- Job: upper half of the bumper round an indoor drone. It spreads an 80 N wall hit (1.5 m/s) onto posts.
- Datum: spin axis; z = 0 where it meets the lower half; cameras face −y.
- Eight posts, 6 wide and 6.5 deep, up to z = 52; on each sits a rod fitting, as wide and flush with the post's outer face, up to z = 58. Inner faces: x = ±134 at y = ±32; y = ±136 at x = ±22. Pads on the latter reach x = ±29, y = ±140.8, z = 20.
- A guard hoop, 279 outside and 276.6 inside, lies at z = 52 to 57 and holds this part down.
- At the front, z = 5: an 18.6 round bezel at x = 13 and a 16 square window at x = −13. At the rear: a slide switch at x = 0, z = 0. Aerials, 1 thick: at the rear upright at x = −13.5, y = 142.1, up to z = 10; at the front level at y = −139.4, z = 19.4, from x = −15 to 1.
- Batteries 22 × 30 enter along x at y = 120 and −111, z = −15.4 to 14.6; fingers reach in opposite.
- The craft passes a 350 mm opening. Mass matters.
- 200 a year.

A bumper that must crush, spring back and weigh little calls for moulded polypropylene foam. The outside radius is 150 mm, which leaves about 5 mm of foam over the posts' outer corners.

The wall is 5 mm up to z = 48. It stays 9.8 mm thick in the front and rear panels, apart from a recess 74 mm wide and 21 mm high that clears the post pads and the aerials. Above z = 48 the rim thickens inward to carry the hoop's step.

Post grooves are 5.7 mm wide for 6 mm posts, so the foam grips them without adhesive. Four slots reach 16.5 mm above the seam and let batteries and fingers through. The lens, window and switch openings are cut by the seam.

The ring's round faces have at least 0.5° of draft so that the half leaves its mould. The lens opening is round only above z = 5; from there its sides run straight down to the seam, 19.4 mm apart. A full circle would narrow to 16.6 mm at the seam, an undercut of 1.4 mm a side, and would catch on a core drawn downward. The rim is rounded to R8, and the slots' upper edges and round ends to R7, so that they are less likely to tear on a wall.

The part in build123d (millimetres):

```python
"""Upper ring."""

from math import radians, sqrt, tan
from build123d import *

GLUE_GAP = 0.1  # here a clearance outside the hoop and behind the posts; nothing is bonded
RING_R, RING_H, RIM_FILLET = 150, 57, 8
RING_WALL, POCKET_WALL, POCKET_H = 9.8, 5, 48
RING_DRAFT = 0.5
FOAM_GRIP = 0.3  # its grooves are this much narrower than the posts
PANEL_ANGLE = 20  # half of the thick front and rear panels
SLOT_H, SLOT_FILLET = 33, 7
SLOT_ROUND_END, SLOT_SQUARE_END = 23.5, 74  # degrees from the fore-and-aft axis
RECESS_W, RECESS_H = 74, 21
OPTICS_X, OPTICS_Z = 13, 5
LENS_OPENING, WINDOW_OPENING, OPENING_CORNER, OPENING_FILLET = 19.4, 18, 2.5, 2
SWITCH_OPENING = (26, 18)  # in the rear panel
HOOP_R, HOOP_T = 138.3, 1.2
ROD_X, ROD_Y = 22, 32  # the front and rear posts stand at x = +-ROD_X, the side posts at y = +-ROD_Y
END_Y, SIDE_X = 136, 134  # inner faces of the posts
POST_W = 6
POST_D = 6.5
POST_H = 52
SIDES = (1, -1)
SIDE_POSTS = [Rot(0, 0, a) * Pos(SIDE_X, s * ROD_Y) for a in (0, 180) for s in SIDES]
END_POSTS = [Rot(0, 0, a) * Pos(END_Y, s * ROD_X) for a in (90, 270) for s in SIDES]


def across(y):
    """The upright plane at y, with x to the right and z up; it faces -y."""
    return Plane.XZ.offset(-y)


def drafted(r, z):
    return r - z * tan(radians(RING_DRAFT)), z


side = 1

with BuildPart(mode=Mode.PRIVATE) as slots:
    with BuildSketch(Plane.YZ.rotated((0, 0, SLOT_ROUND_END))):
        with Locations((-RING_R, 0)):
            Rectangle(4 * RING_WALL, SLOT_H)
    revolve(axis=Axis.Z, revolution_arc=SLOT_SQUARE_END - SLOT_ROUND_END)
    with BuildSketch(Plane(Rot(0, 0, SLOT_ROUND_END) * across(2 * RING_WALL - RING_R).location)):
        Circle(SLOT_H / 2)
    extrude(amount=4 * RING_WALL)
    mirror(about=Plane.YZ)
    mirror(about=Plane.XZ)
with BuildPart(mode=Mode.PRIVATE) as hollow:
    with BuildSketch(Plane.XZ):
        Polygon((0, 0), drafted(RING_R - POCKET_WALL, 0), drafted(RING_R - POCKET_WALL, POCKET_H), (0, POCKET_H), align=None)
    revolve(axis=Axis.Z)
    with BuildSketch(Plane.XY.offset(-1)):
        for s in SIDES:
            Polygon((0, s), (-s * RING_R * tan(radians(PANEL_ANGLE)), s * RING_R), (s * RING_R * tan(radians(PANEL_ANGLE)), s * RING_R), align=None)
    panels = extrude(amount=RING_H, dir=(0, 0, 1), mode=Mode.PRIVATE)
    add(panels - Solid.make_box(RECESS_W, 3 * RING_R, RECESS_H + 2, Plane((-RECESS_W / 2, -1.5 * RING_R, -2))), mode=Mode.SUBTRACT)
with BuildPart() as half:
    with BuildSketch(Plane.XZ) as section:
        seat = HOOP_R + HOOP_T + GLUE_GAP  # the guard's hoop lies in this step and holds the foam down
        Polygon(drafted(RING_R - RING_WALL, 0), drafted(RING_R, 0), drafted(RING_R, RING_H), (seat + 0.1, RING_H), (seat, POST_H), (HOOP_R, POST_H),
                (HOOP_R + 0.1, POCKET_H), drafted(RING_R - RING_WALL, POCKET_H), align=None)
        fillet(section.vertices().group_by(Axis.Y)[-1].sort_by(Axis.X)[-1], RIM_FILLET)
    revolve(axis=Axis.Z)
    add(slots.part, mode=Mode.SUBTRACT)
    outside = lambda e: all(sqrt(p.X**2 + p.Y**2) > RING_R - 1 for p in (e @ 0, e @ 0.5, e @ 1))
    fillet([e for e in half.edges(Select.LAST) if outside(e) and (e @ 0.5).Z > 0.55 * SLOT_H / 2], SLOT_FILLET)
    # Openings for the lens and the thermal window
    with BuildSketch(across(-RING_R)):
        with Locations((side * OPTICS_X, 0)):  # round above OPTICS_Z, then straight down to the seam, so that the core can be drawn
            SlotCenterToCenter(2 * OPTICS_Z, LENS_OPENING, rotation=90)
        with Locations((-side * OPTICS_X, side * OPTICS_Z)):
            RectangleRounded(WINDOW_OPENING, WINDOW_OPENING, OPENING_CORNER)
    extrude(amount=-2 * RING_WALL, mode=Mode.SUBTRACT)
    fillet([e for e in half.edges(Select.LAST) if outside(e) and (e @ 0.5).Z > 0.1], OPENING_FILLET)
    # Opening for the arming switch
    with BuildSketch(across(RING_R)):
        RectangleRounded(*SWITCH_OPENING, 2 * OPENING_CORNER)
    extrude(amount=2 * RING_WALL, mode=Mode.SUBTRACT)
    fillet([e for e in half.edges(Select.LAST) if outside(e) and (e @ 0.5).Z > 0.1], OPENING_FILLET)
    add(hollow.part, mode=Mode.SUBTRACT)
    # Grooves for the posts and rod fittings
    with BuildSketch():
        with Locations(*SIDE_POSTS, *END_POSTS):
            Rectangle(2 * (POST_D + GLUE_GAP), POST_W - FOAM_GRIP)
    extrude(amount=RING_H, mode=Mode.SUBTRACT)

result = half.part
```
